The base is the fixed core of a small drone motor: it carries stator and bearings and stands on a plastic arm, 8,000 times a year. In mm along the shaft, with the arm's face at z = 31, four M3 screws come up 3.6 past that face, at 45° on circles of 16 and 19; the stator has an 11 bore from z = 36.6 to 43.6, its windings hang down to z = 35.2, and its terminal block, 5.1 in radius about a point 12.5 from the axis, reaches down to z = 33.7 beside the base. Under it the block's three pins enter a socket 9.2 wide with corners rounded to 1.75, which rises from the arm to z = 33.6 and begins 10 from the axis. Two bearings of 4 × 9 × 4 lie with their outer faces at z = 33 and 45, where the shaft's clip and collar hold them, and the rotor turns at up to 27,000 rpm with 7 N of upward thrust and 0.09 N m of torque, outdoors.

At 27,000 rpm both bearings and the stator must share one axis, so the base is turned from 6061 bar, which also leads heat from the windings to the air.

The bearing seats are 8.99 mm, a press fit. Between them a land of 7.8 mm bore runs from z = 37 to 41. The clip pulls the lower bearing up against it, so the 7 N of thrust ends on a shoulder and not on the press fit. The tube outside is 10.96 mm across, which leaves a film of adhesive in the stator's bore and a wall of 1 mm round the bearings. A step at z = 36.6 sets the stator's height.

The flange is 25 mm across and 4 mm thick, with its top at z = 35, just under the windings. Its holes are tapped M3. The torque puts only 90 / (8 + 8 + 9.5 + 9.5) = 2.6 N on each screw. Four scallops of 5.2 mm radius are milled into the edge, and the terminal block lies in one, which also fixes the stator's angle. They run through the whole flange, because the socket stands under the block: its rounded corners reach √(0.75² + 2.85²) + 1.75 = 4.7 mm from the scallop's centre, and so clear the edge by 0.5 mm.

The model, in FreeCAD:

```python
"""Motor base."""

import math
import FreeCAD as App
import Part
from FreeCAD import Vector

POD_FLOOR = (28.6, 31)
BASE_D, BASE_TOP, TUBE_TOP, TUBE_SHOULDER_D = 25, 35, 45, 12.6
BEARING_WIDTH = 4
BEARING_Z = (33, 41)
LAND_D = 7.8
MOTOR_HOLES = [(r * math.cos(math.radians(a)), r * math.sin(math.radians(a))) for r, a in ((8, 45), (9.5, 135), (8, 225), (9.5, 315))]
BEARING_SEAT_D = 8.99
SCALLOP_R, SCALLOP_AT = 5.2, 12.5
STATOR_BORE = 11
STATOR_Z = (36.6, 43.6)


def half_section(points):
    """The sketch of a round piece: (radius, z) corners in the XZ plane."""
    return Part.Face(Part.makePolygon([Vector(r, 0, z) for r, z in points + points[:1]]))


bottom, seat, land = POD_FLOOR[1], BEARING_SEAT_D / 2, LAND_D / 2
base = half_section([(seat + 0.3, bottom), (BASE_D / 2, bottom), (BASE_D / 2, BASE_TOP), (TUBE_SHOULDER_D / 2, BASE_TOP),
                     (TUBE_SHOULDER_D / 2, STATOR_Z[0]), (STATOR_BORE / 2 - 0.02, STATOR_Z[0]), (STATOR_BORE / 2 - 0.02, TUBE_TOP - 0.3),
                     (STATOR_BORE / 2 - 0.32, TUBE_TOP), (seat + 0.3, TUBE_TOP), (seat, TUBE_TOP - 0.3), (seat, BEARING_Z[1]), (land, BEARING_Z[1]),
                     (land, BEARING_Z[0] + BEARING_WIDTH), (seat, BEARING_Z[0] + BEARING_WIDTH), (seat, bottom + 0.3)])
base = base.revolve(Vector(0, 0, 0), Vector(0, 0, 1), 360)

height = BASE_TOP - bottom
scallops = [Part.makeCylinder(SCALLOP_R, height, Vector(x, y, bottom))
            for x, y in ((SCALLOP_AT, 0), (0, SCALLOP_AT), (-SCALLOP_AT, 0), (0, -SCALLOP_AT))]
holes = [Part.makeCylinder(3 / 2, height, Vector(x, y, bottom)) for x, y in MOTOR_HOLES]

result = base.cut(scallops + holes).removeSplitter()
Part.show(result)
```
